A tile cutter's fence needs a scale from which the tiler reads the width of narrow strips. This one serves the near side of the score line.

- Datum: the score line, and the fence face that the tile touches, taken at the fence's lower edge, 39 mm below its top, as it leans back 1°.
- It is glued in a recess in the plastic fence, 1 mm deep. The recess runs from 14.8 to 109.2 mm from the score line and from 2.8 to 33.2 mm behind the face, with 1.5 mm corners.
- An M6 fence screw with a 12 mm head stands in the recess, 30 mm from the score line and 25 mm behind the face, with 0.3 mm play all round in its steel sleeve. It must stay free to turn.
- Readable from 20 to 100 mm, in steps of 2 mm or finer, after years of wet grit.
- A flat side stop slides across the fence's top, over the scale, which may not stand above it.
- 20,000 a year.

Printed marks would soon be rubbed off by grit, so the ticks are pressed 0.2 mm deep into a painted strip of 5052 aluminium. One stamping die makes outline, hole and marks.

The strip is 0.8 mm thick and lies 0.2 mm below the fence's top, out of the side stop's way. It measures 94 x 30 mm, which leaves 0.2 mm all round in the recess. The 13.2 mm hole leaves 0.6 mm round the screw's head. The strip can sit 0.2 mm off both along and across, which is 0.28 mm in all, and the screw 0.3 mm, together 0.58 mm, so the head just clears. A 12.5 mm hole would leave only 0.25 mm, and the head could overlap the strip by 0.33 mm and clamp on it. The larger hole still leaves 1.4 mm to the strip's edge.

Ticks run from 18 to 106 mm every 2 mm, with every tenth millimetre 8 mm long and the rest 4 mm. They begin 1 mm from the edge nearest the tile. I stay at 2 mm because the die's marks should stand at least 1.5 thicknesses apart, here 1.2 mm, which rules out single millimetres.

Without figures the first long tick, at 20 mm, could be taken for 10 and a tile cut 10 mm wrong. So the die also presses the figures 20 to 100 at the long ticks, 4 mm high and upright for a tiler who looks across the tile at the fence. There is 6.4 mm between these ticks and the 13.2 mm hole, which leaves 1.2 mm on either side of the figures. Their strokes are straight, 0.4 mm wide and 1.4 mm apart, because a common typeface of this height sets its figures closer than the die's 1.2 mm.

CAD program (CadQuery, mm):

```python
"""Near scale. y = 0 is the score line, with the near side toward -y; x = 905 is the fence face at the fence's lower edge, and z = 0 the recess's floor."""

import cadquery as cq

FENCE_SCREW = (930, 30)
SCALE_X, SCALE_Y, SCALE_T, SCALE_R, SCALE_HOLE = (908, 938), (15, 109), 0.8, 1.5, 13.2
TICK_W, TICK_DEPTH = 0.4, 0.2
SCALE_TICKS = [(y, 8 if y % 10 == 0 else 4) for y in range(18, 108, 2)]
FIGURE_X, FIGURE_GRID = SCALE_X[0] + 10.4, 1.8  # middle of the lowest strokes, and the strokes' pitch
# Strokes on that grid: the heights of those that lie, then (place, foot, top) of those that stand
FIGURES = {
    "0": ((0, 2), ((0, 0, 2), (1, 0, 2))),
    "1": ((), ((1, 0, 2),)),
    "2": ((0, 1, 2), ((0, 0, 1), (1, 1, 2))),
    "3": ((0, 1, 2), ((1, 0, 2),)),
    "4": ((1,), ((0, 1, 2), (1, 0, 2))),
    "5": ((0, 1, 2), ((0, 1, 2), (1, 0, 1))),
    "6": ((0, 1, 2), ((0, 0, 2), (1, 0, 1))),
    "7": ((2,), ((1, 0, 2),)),
    "8": ((0, 1, 2), ((0, 0, 2), (1, 0, 2))),
    "9": ((0, 1, 2), ((0, 1, 2), (1, 0, 2))),
}

side = -1

plate = (
    cq.Workplane("XY", origin=(SCALE_X[0], min(side * y for y in SCALE_Y), 0))
    .box(SCALE_X[1] - SCALE_X[0], SCALE_Y[1] - SCALE_Y[0], SCALE_T, centered=False)
    .edges("|Z")
    .fillet(SCALE_R)
    .faces(">Z")
    .workplane(origin=(FENCE_SCREW[0], side * FENCE_SCREW[1], SCALE_T))
    .hole(SCALE_HOLE)
)

ticks = cq.Workplane("XY", origin=(0, 0, SCALE_T))
for y, length in SCALE_TICKS:
    ticks = ticks.moveTo(SCALE_X[0] + 1 + length / 2, side * y).rect(length, TICK_W)

# The figures' tops point away from the tile; lying and standing strokes are cut in turn, as they overlap
lying = cq.Workplane("XY", origin=(0, 0, SCALE_T))
standing = cq.Workplane("XY", origin=(0, 0, SCALE_T))
for value in [y for y, _ in SCALE_TICKS if y % 10 == 0]:
    digits = str(value)
    for k, digit in enumerate(digits):
        left = side * value + (len(digits) - 0.5 - 2 * k) * FIGURE_GRID
        heights, uprights = FIGURES[digit]
        for height in heights:
            lying = lying.moveTo(FIGURE_X + height * FIGURE_GRID, left - FIGURE_GRID / 2).rect(TICK_W, FIGURE_GRID + TICK_W)
        for place, foot, top in uprights:
            middle = FIGURE_X + (foot + top) / 2 * FIGURE_GRID
            standing = standing.moveTo(middle, left - place * FIGURE_GRID).rect((top - foot) * FIGURE_GRID + TICK_W, TICK_W)

result = plate.cut(ticks.extrude(-TICK_DEPTH)).cut(lying.extrude(-TICK_DEPTH)).cut(standing.extrude(-TICK_DEPTH))
```
